- Needed: 4 a year, for one toy-kit robot. Two carry the castor wheel's axle; two are the bumpers' upper hinge knuckles.
- Datum: the hub's centre. A 6.35 mm rod passes through the hub, square to the connector, and turns there.
- At 0° a rod end is held. It stops 10.25 mm from the datum, 0.15 mm clear of the socket's end wall, and has a groove, 4 mm across at its bottom, 13.2 mm from the datum.
- At 45°, on the knuckles, a second rod is snapped in crosswise, parallel to the hub's rod and 13.2 mm from the datum. Its fluted shank is 5.4 mm wide as it enters.
- Another connector may face this one from a centre 37.5 mm away. Thickness is the kit's, 6.2 mm.
- Load: about 1 N from the castor axle, on a door sill. Rods are snapped in and out by hand.

Everything here depends on jaws that open and spring back. I sinter the piece in PA12, lying flat, so that they bend along the layers and not across them.

The hub is bored 6.65 mm, a running fit. Each socket has two ribs at 13.2 mm that enter the rod's groove. Full round ribs of 1.5 mm radius would stand 3.9 mm apart and force each jaw open by (5.4 − 3.9)/2 = 0.75 mm when a shank is snapped across. Nylon may not recover from that, so I cut their crests flat, 4.8 mm apart, and each jaw opens 0.3 mm.

The jaw tips are grooved to 6.35 mm and wrap the rod, with a 5.33 mm throat and a 15° lead-in from either face. They end 18.7 mm from the centre, just short of halfway to a neighbour. Windows between hub and sockets leave end walls 1.2 mm thick.

The model, in build123d:

```python
"""Two-way connector."""

import functools
import math
from build123d import *

ROD_D = 6.35
ROD_R = ROD_D / 2
NECK_AT = 3.1
THICK = 6.2
BORE = 6.65  # running fit on a rod
HUB_D = 9.0
END_WALL = 10.1  # from a connector's centre to a socket's end wall
REACH = 18.7  # from a connector's centre to the tips of its jaws
JAWS_W = 9.4
WEB = 1.2
THROAT, LEAD_IN = 5.33, 15
LIP_AT = 15.1  # from here to their tips the jaws are grooved for the rod
RIB_R, RIB_AT = 1.5, 3.43  # the ribs press into the flutes of a rod that is snapped across them
RIB_GAP = 4.8  # between their crests, which are flat so that nylon jaws spring back from that rod
CROSS = END_WALL + NECK_AT  # from a connector's centre to a rod that is snapped across a socket
SLOT_LENGTH, SLOT_W = 9.0, THICK + 0.1
PIP_R, PIP_H = 1.1, 0.4
SOCKETS = {
    "one-way": (0,),
    "two-way": (0, 45),
    "straight": (0, 180),
    "three-way": (0, 45, 90),
    "four-way": (0, 45, 90, 135),
    "five-way": (0, 45, 90, 135, 180),
    "seven-way": (0, 45, 90, 135, 225, 270, 315),
    "eight-way": (0, 45, 90, 135, 180, 225, 270, 315),
}
SIDES = {-1: "left", 1: "right"}
ON_FLOOR = (Align.CENTER, Align.CENTER, Align.MIN)
OUTWARD = (Align.MIN, Align.CENTER)
LIP_EDGE = math.sqrt(ROD_D**2 - THROAT**2) / 2  # height of the throat over the middle plane


@functools.cache
def jaw_lips():
    """The grooved tips of a socket's jaws, which wrap the rod and lead it in from either face."""
    mouth = THROAT / 2 + (THICK / 2 - LIP_EDGE) * math.tan(math.radians(LEAD_IN))
    upper = [((ROD_D + JAWS_W) / 4, THICK / 2), (mouth, THICK / 2), (THROAT / 2, LIP_EDGE)]
    with BuildPart(mode=Mode.PRIVATE) as lips:
        with BuildSketch(Plane.YZ.offset(LIP_AT)):
            with PolarLocations(0, 2):
                Polygon(*upper, *[(y, -z) for y, z in upper[::-1]], align=None)
            Circle(ROD_R, mode=Mode.SUBTRACT)
        extrude(amount=REACH - LIP_AT)
    return lips.part


@functools.cache
def socket_outline():
    """The room for a rod's end, with the two ribs that enter its neck."""
    with BuildSketch(mode=Mode.PRIVATE) as socket:
        with Locations((END_WALL, 0)):
            Rectangle(REACH - END_WALL + 1, ROD_D, align=OUTWARD)
        with Locations(*[(CROSS, side * RIB_AT) for side in SIDES]):
            Circle(RIB_R, mode=Mode.SUBTRACT)
        with Locations((CROSS, 0)):
            Rectangle(2 * RIB_R, RIB_GAP)
    return socket.sketch


def window_outline(angle, ways):
    """The opening between hub and end wall: a spoke bounds it toward a neighbouring socket, else the outer wall."""
    slope, apex = math.tan(math.pi / 8), WEB / 2 / math.sin(math.pi / 8)
    edges = [[(x, side * ((x - apex) * slope if (angle + 45 * side) % 360 in ways else ROD_R)) for x in (HUB_D / 2 - 0.7, END_WALL - WEB)] for side in SIDES]
    with BuildSketch(mode=Mode.PRIVATE) as window:
        Polygon(*edges[0], *edges[1][::-1], align=None)
        with Locations(Rot(0, 0, 180)):
            Circle(HUB_D / 2, mode=Mode.SUBTRACT)
    return window.sketch.rotate(Axis.Z, angle)


kind = "two-way"
slotted = False

ways = SOCKETS[kind]
turns = [Rot(0, 0, angle) for angle in ways]
with BuildPart() as connector:
    with BuildSketch(mode=Mode.PRIVATE) as outline:
        Circle(JAWS_W / 2)
        with Locations(*turns):
            Rectangle(REACH, JAWS_W, align=OUTWARD)
            add(socket_outline(), mode=Mode.SUBTRACT)
        add([window_outline(angle, ways) for angle in ways], mode=Mode.SUBTRACT)
        if slotted:
            Rectangle(SLOT_LENGTH, JAWS_W, align=(Align.MAX, Align.CENTER))
            Rectangle(REACH, SLOT_W, align=(Align.MAX, Align.CENTER), mode=Mode.SUBTRACT)
        else:
            Circle(BORE / 2, mode=Mode.SUBTRACT)
    extrude(outline.sketch, amount=THICK / 2, both=True)
    with Locations(*turns):
        add(jaw_lips())
    if slotted:  # not on this piece: two pips that hold a second connector, slid in at right angles
        with Locations(*[Location((-HUB_D / 2 - PIP_R, side * (SLOT_W / 2 + 0.1), 0), (90 * side, 0, 0)) for side in SIDES]):
            Cone(PIP_R + 0.1, PIP_R - PIP_H, PIP_H + 0.1, align=ON_FLOOR)

result = connector.part
```
